A ring must clamp a spin coater's waste bowl to its mount and be undone by hand at every wash. Heights in mm from the deck, on the spindle's axis.

- Mount: stainless male thread M28 × 1, full from 9 to 12.9, with a bevelled end at 13.5.
- Bowl neck: 0.6 stainless sheet, flat on top at 8.1, with a 28.5 hole; 40 across outside.
- Slinger, which stays on the turning spindle: 25.5 across. The ring lifts off over it.
- Chuck, turning at 8,500 rpm when fitted: a skirt 43 inside reaches down to 10, and its roof is at 21.5.
- A knock on the bowl pulls up on the ring with 19 N.
- Wet gloves, about 1 N m; no tools.
- Resist and acetone drip here and shouldn't stand.

Quantity: 500 a year.

The thread is used daily and often dry. Stainless on stainless would tend to gall, so the ring is 6061, anodised, turned from bar. Seat, thread and knurl are made in one holding, which keeps the seat square to the thread.

One newton metre by hand gives about 1,000 / (0.2 × 28) = 180 N of clamp, well over the 19 N of a knock.

The ring is 38 across: large enough to grip, and 2.5 a side clear of the turning skirt. It is 5 high, so it spans 8.1 to 13.1 and uses about 4 mm of the full thread. Even on a fine thread it comes off within six turns, and the M28 bore passes the slinger.

The top falls 0.5 outward, so drips run off into the bowl. Broken outer edges spare gloves.

One newton metre takes 53 N round the rim, and wet gloves would slip on a smooth one. So the rim has a straight knurl of 1 pitch: 120 upright grooves, 0.4 deep, which also drain. It is at most 38 across its crests, so that the 2.5 to the skirt stays.

The model, in build123d:

```python
"""Bowl nut. A knurled ring that clamps the bowl's neck on the collar, its mount, finger tight. z counts from its seat, 8.1 above the deck."""

from build123d import *

EDGE = 0.3  # broken edges
COLLAR_THREAD = 28
THREAD_LEAD = 0.6
DRIP_FALL = 0.5
BOWL_NUT_D, BOWL_NUT_H = 38, 5  # across the knurl's crests
KNURL_GROOVES, KNURL_CUT = 120, 0.6  # 1 pitch; each groove is the corner of a square, 0.4 deep


def outline(corners):
    """A sketch through corners (x, y), each rounded if it has a third number."""
    with BuildSketch() as sketch:
        Polygon([corner[:2] for corner in corners], align=None)
        for x, y, radius in (corner for corner in corners if len(corner) == 3):
            fillet(sketch.vertices().sort_by_distance((x, y))[0], radius)
    return sketch.face()


def bevel(d, z, across, along):
    """The two corners of a chamfer where diameter d meets the face at z: on the face, then on the diameter."""
    return [(d / 2 + across, z), (d / 2, z + along)]


BOWL_NUT_FOOT = bevel(BOWL_NUT_D, 0, -EDGE, EDGE)
BOWL_NUT_TOP = [(COLLAR_THREAD / 2 + THREAD_LEAD, BOWL_NUT_H), *bevel(BOWL_NUT_D, BOWL_NUT_H - DRIP_FALL, -EDGE, -EDGE)]

with BuildPart() as nut:
    revolve(Plane.XZ * outline([(0, 0), *BOWL_NUT_FOOT, *BOWL_NUT_TOP[::-1], (0, BOWL_NUT_H)]), Axis.Z)
    Hole(COLLAR_THREAD / 2)
    with BuildSketch():
        with PolarLocations(BOWL_NUT_D / 2, KNURL_GROOVES, 180 / KNURL_GROOVES):  # half a pitch on, so that crests lie on x and y
            Rectangle(KNURL_CUT, KNURL_CUT, rotation=45)
    extrude(amount=BOWL_NUT_H, mode=Mode.SUBTRACT)

result = nut.part
```
